Design the mount for the 200 W motor that rolls a robot's forearm by a toothed belt. It sits inside the elbow's cast housing. Datum is the motor's axis; "outward" means away from the belt's other pulley.

The motor has a 60 mm square flange, 7 thick, with a Ø50 pilot 3 mm high and four holes for M4 on Ø70. The housing offers two round seats, Ø14, each with an M5 thread, 35.5 mm to either side of the axis and 5 mm inward of it.

The housing's floor lies 10.4 mm outward of the axis, with a pocket 64 wide for whatever hangs lower. A wall stands 45.8 mm to one side.

From its working position the motor must move 3 mm inward, to hook into the slack belt, and 1 mm outward, to tighten it. The belt pulls 121 N at peak. The housing should draw off the motor's heat. We build 200 robots a year.

Belt adjustment, support and cooling all come together in one flat plate of 6061-T6, 8 mm thick. The aluminium leads the motor's heat to the housing through the two seats, which get heat paste. It stays unpainted.

The body is 60 × 60, like the motor's flange, so it drops into the 64 mm pocket. Two ears widen it to 84 mm. They end 4.5 mm outward of the axis, and so stay 4.9 above the floor even after the 1 mm of tightening. On the wall's side they leave 3.8 mm.

Each ear has a slot 5.5 wide. Its centres lie 4 mm apart, which gives exactly the 3 inward and 1 outward. The M5 screws clamp through washers.

The Ø50 pilot hole goes right through. The four M4 holes are tapped in the plate, whose thickness gives 14 mm screws 7 mm of thread behind the flange. Outline, pilot, threads and slots are all milled from one side, with R4.5 corners.

CAD program (CadQuery, mm):

```python
"""J4 motor plate."""

import cadquery as cq

LEAD = 0.5  # lead-in chamfer on seats and spigots
CLEAR = {2.5: 2.9, 3: 3.4, 4: 4.5, 5: 5.5, 6: 6.6, 8: 9, 10: 11, 12: 13.5}
MOTOR_200 = dict(pilot=50, pcd=70, screw=4, count=4)
PLATE_THICK, PLATE_SCREW, PLATE_EAR, PLATE_CORNER = 8, 5, 6.5, 4.5
LARGE_PLATE = dict(motor=MOTOR_200, side=60, ears=(35.5, -5))
BELT_ADJUST = (3, 1)  # a plate slides so far inward, for its pulley to enter the belt, and so far outward

plate = LARGE_PLATE
motor, side = plate["motor"], plate["side"]
x, y = plate["ears"]
inward, outward = BELT_ADJUST
travel = inward + outward
slot_y = y + (inward - outward) / 2

ears = (
    cq.Workplane("XY")
    .center(0, slot_y)
    .rect(2 * (x + PLATE_EAR), travel + 2 * PLATE_EAR)
    .extrude(PLATE_THICK)
)

blank = (
    cq.Workplane("XY")
    .rect(side, side)
    .extrude(PLATE_THICK)
    .union(ears)
    .edges("|Z")
    .fillet(PLATE_CORNER)
)

# pilot
piece = (
    blank.faces(">Z")
    .workplane(origin=(0, 0, 0))
    .hole(motor["pilot"])
    .faces("<Z")
    .edges(cq.selectors.RadiusNthSelector(-1))
    .chamfer(LEAD)
)

# motor screws
piece = (
    piece.faces(">Z")
    .workplane(origin=(0, 0, 0))
    .polarArray(motor["pcd"] / 2, 45, 360, motor["count"])
    .hole(motor["screw"])
)

slots = (
    cq.Workplane("XY")
    .pushPoints([(-x, slot_y), (x, slot_y)])
    .slot2D(travel + CLEAR[PLATE_SCREW], CLEAR[PLATE_SCREW], 90)
    .extrude(PLATE_THICK)
)

result = piece.cut(slots)
```
